Under a bait boat, two floor flaps swing on 3 mm steel rods. This part holds the forward ends of both rods below the roof of a tunnel between the hulls.

Datum: centre line, tunnel roof, forward end of the flaps.
- The rods lie at x = ±51.5, 4.9 mm below the roof. They must not turn or creep out.
- Their aft ends enter blind sockets 7 mm deep in other parts. So rods, flaps and this part go up together, then slide 7 mm aft.
- The roof has two round spigots, 4.7 across and 1.2 high, at x = ±43 and 10 mm ahead of the flaps. Each has a pilot hole for a 2.9 mm screw from below.
- The tunnel is 112 mm wide at its roof.
- With 1 kg on each flap, each rod presses down here with about 5 N, and twice that when the boat is snatched up.
- Wet, with splashes and grit. One per boat, 6,000 a year.

The sideways move at assembly shapes this part. Plain holes over the spigots would lock it before the rods are home. So I cut two grooves in the top, open aft, that slide onto the spigots and bottom on them exactly when the rods are in their sockets. Two screws then hold it up.

The rods are pressed in. Their sockets are 7 mm deep and 2.96 mm across for a 3 mm rod, so the plastic grips them, and a 5 mm funnel leads them in.

Ten newtons at each rod is little, so ABS is enough, injection moulded. The bar is 110.8 mm long, which leaves 0.6 mm to each tunnel wall, and 14 mm wide. Most of it is only a 3 mm plate against the roof. It keeps its full depth of 8.8 mm only in a 2.4 mm rib along its aft edge and in the lugs round the rods. That gives even walls and a short cooling time.

The model, in FreeCAD:

```python
"""Hinge bar. Carries both rods, pressed in, and slides aft until its two grooves bottom on the hull's spigots.

Drawn where it sits in the boat: centre line on x = 0, tunnel roof on z = 138, forward end of the flaps on y = -62, aft toward +y.
"""

import math
import FreeCAD as App
import Part
from FreeCAD import Vector

DRAFT = math.tan(math.radians(1))
RIB_DRAFT = math.tan(math.radians(0.6))
CLEAR_D = 3.3
WELL_Y = (-58, 160)
ROOF_Z = 138
HINGE_X, HINGE_Y, HINGE_Z = 51.5, sum(WELL_Y) / 2, 133.1
FLAP_L = WELL_Y[1] - WELL_Y[0] + 8
KNUCKLE_R = 3.9
FLAP_PLAY = 0.5
ROD_TIGHT = 2.96
ROD_SOCKET = 7
ROD_FUNNEL = 5
BAR_X, BAR_W, BAR_T, BAR_RIB, BAR_SCREW, LUG_X = 55.4, 14, 3, 2.4, (43, WELL_Y[0] - 14), 47.6
BAR_Y = HINGE_Y - FLAP_L / 2 - FLAP_PLAY  # its aft face
SPIGOT_D, SPIGOT_H, SPIGOT_PLAY = 4.7, 1.2, 0.3
BOX_Z = 124


def rect(x0, x1, y0, y1, z):
    corners = [(x0, y0), (x1, y0), (x1, y1), (x0, y1), (x0, y0)]
    return Part.makePolygon([Vector(x, y, z) for x, y in corners])


def block(x0, x1, y0, y1, root, end, draft=DRAFT):
    """Has this outline at its free end, and grows toward its root by the draft."""
    grow = draft * abs(end - root)
    return Part.makeLoft([rect(x0 - grow, x1 + grow, y0 - grow, y1 + grow, root), rect(x0, x1, y0, y1, end)], True, True)


def post(x, y, root, end, d, draft=RIB_DRAFT):
    """A boss or core pin: d across at its free end."""
    height = abs(end - root)
    return Part.makeCone(d / 2 + draft * height, d / 2, height, Vector(x, y, root), Vector(0, 0, end - root))


def rod_socket(x):
    """The funnelled blind hole for a rod's end, tight forward of the flap."""
    r, mouth, depth = ROD_TIGHT / 2, ROD_FUNNEL / 2, 1.3
    forward = Vector(0, -1, 0)
    funnel = Part.makeCone(mouth, r, depth, Vector(x, BAR_Y, HINGE_Z), forward)
    return funnel.fuse(Part.makeCylinder(r, ROD_SOCKET - depth, Vector(x, BAR_Y - depth, HINGE_Z), forward))


def bar_groove(x, y):
    """Round at the spigot's seat and open aft."""
    half = (SPIGOT_D + SPIGOT_PLAY) / 2
    floor = ROOF_Z - SPIGOT_H - 0.2
    a, b = Vector(x + half, y, floor), Vector(x + half, BAR_Y + 1, floor)
    c, d = Vector(x - half, BAR_Y + 1, floor), Vector(x - half, y, floor)
    outline = Part.Wire([
        Part.LineSegment(a, b).toShape(),
        Part.LineSegment(b, c).toShape(),
        Part.LineSegment(c, d).toShape(),
        Part.Arc(d, Vector(x, y - half, floor), a).toShape(),
    ])
    return Part.Face(outline).extrude(Vector(0, 0, ROOF_Z + 1 - floor))


y0, y1 = BAR_Y - BAR_W, BAR_Y
bar = block(-BAR_X, BAR_X, y0, y1, HINGE_Z - KNUCKLE_R, ROOF_Z, -DRAFT)
for x, y in ((LUG_X, y1 - BAR_RIB), (BAR_X + 1, y1 - ROD_SOCKET - 2)):
    bar = bar.cut(block(-x, x, y0 - 1, y, BOX_Z, ROOF_Z - BAR_T))
bar = bar.removeSplitter()

for side in (1, -1):
    x, y = side * BAR_SCREW[0], BAR_SCREW[1]
    bar = bar.cut(bar_groove(x, y))
    bar = bar.cut(post(x, y, ROOF_Z, BOX_Z - 1, CLEAR_D - 0.1))
    bar = bar.cut(rod_socket(side * HINGE_X))

result = bar.removeSplitter()
Part.show(result)
```
